Thirty-two of these make one set, and one set is needed. Visitors move them by hand, and a robot lifts them by the top face with a round electromagnet of 20 mm.

- The board's points are 40 mm apart, and the robot may set a man down up to 3 mm off.
- Inside, near the top: a steel disc, 20 mm across and 1.5 thick, for the magnet. The pull is weak, so no more than 2 mm of material may lie over the disc.
- Inside, at the underside: a ferrite disc, 25 mm across and 2 thick, which switches a sensor under the board. Its south pole faces down, which the sensor needs and which helps the lifting magnet. It must not scrape the board.
- Total mass with both discs under 20 g: the magnet's pull on the steel may be as low as 0.4 N, which is twice that weight.
- At least 25 mm across, and pleasant to pick up.

Two neighbours that both land 3 mm off come 6 mm closer, so a man must be under 34 mm across. I take 33 mm. He is 12 mm high, enough for fingers.

Maple is turned from dowel, underside first. It feels right, and with both discs a man weighs about 13 g.

Both pockets open downward on one axis. The narrow one, 20.2 mm across, goes up to 1.6 mm below the top. The steel is glued against its end, as close to the magnet as the skin allows. The wide one, 25.2 mm across and 2.3 mm deep, holds the ferrite 0.3 mm clear of the board and hides the rest.

The top edge has a 4 mm radius, which leaves a flat 25 mm across for the 20 mm magnet. The foot has a 3 mm radius. That leaves a ring only 0.9 mm wide to stand on, which is the thinnest spot. The outside is varnished, and the pockets stay bare for the glue.

All thirty-two men are turned alike, and visitors could not play with them blank. So before the varnish, each gets his Chinese chess character painted on the flat of the top, 16 mm high, in red on sixteen men and in black on the other sixteen. A square of 16 mm is 22.6 mm from corner to corner, so it fits the flat. Each side has one general (red 帥, black 將), two advisers (仕, 士), two elephants (相, 象), two horses (傌, 馬), two chariots (俥, 車), two cannons (炮, 砲) and five soldiers (兵, 卒). The skin of 1.6 mm leaves 0.4 mm for paint and varnish, far more than they need.

The part in build123d (millimetres):

```python
"""Chessman."""

from build123d import *

ABOVE = (Align.CENTER, Align.CENTER, Align.MIN)
MAN_D, MAN_H, MAN_TOP_R, MAN_FOOT_R = 33, 12, 4, 3
DISC_D = 20
MAN_SKIN = 1.6
FERRITE_D = 25
FERRITE_POCKET = 2.3
GLUE_GAP = 0.2


def rod(d, z, mode=Mode.ADD):
    with Locations((0, 0, z[0])):
        Cylinder(d / 2, z[1] - z[0], align=ABOVE, mode=mode)


# All men share this shape; the character painted on top, under the varnish, tells them apart
with BuildPart() as man:
    rod(MAN_D, (0, MAN_H))
    fillet(man.edges().sort_by(Axis.Z)[-1], MAN_TOP_R)
    fillet(man.edges().sort_by(Axis.Z)[0], MAN_FOOT_R)
    rod(DISC_D + GLUE_GAP, (0, MAN_H - MAN_SKIN), Mode.SUBTRACT)
    rod(FERRITE_D + GLUE_GAP, (0, FERRITE_POCKET), Mode.SUBTRACT)

result = man.part
```
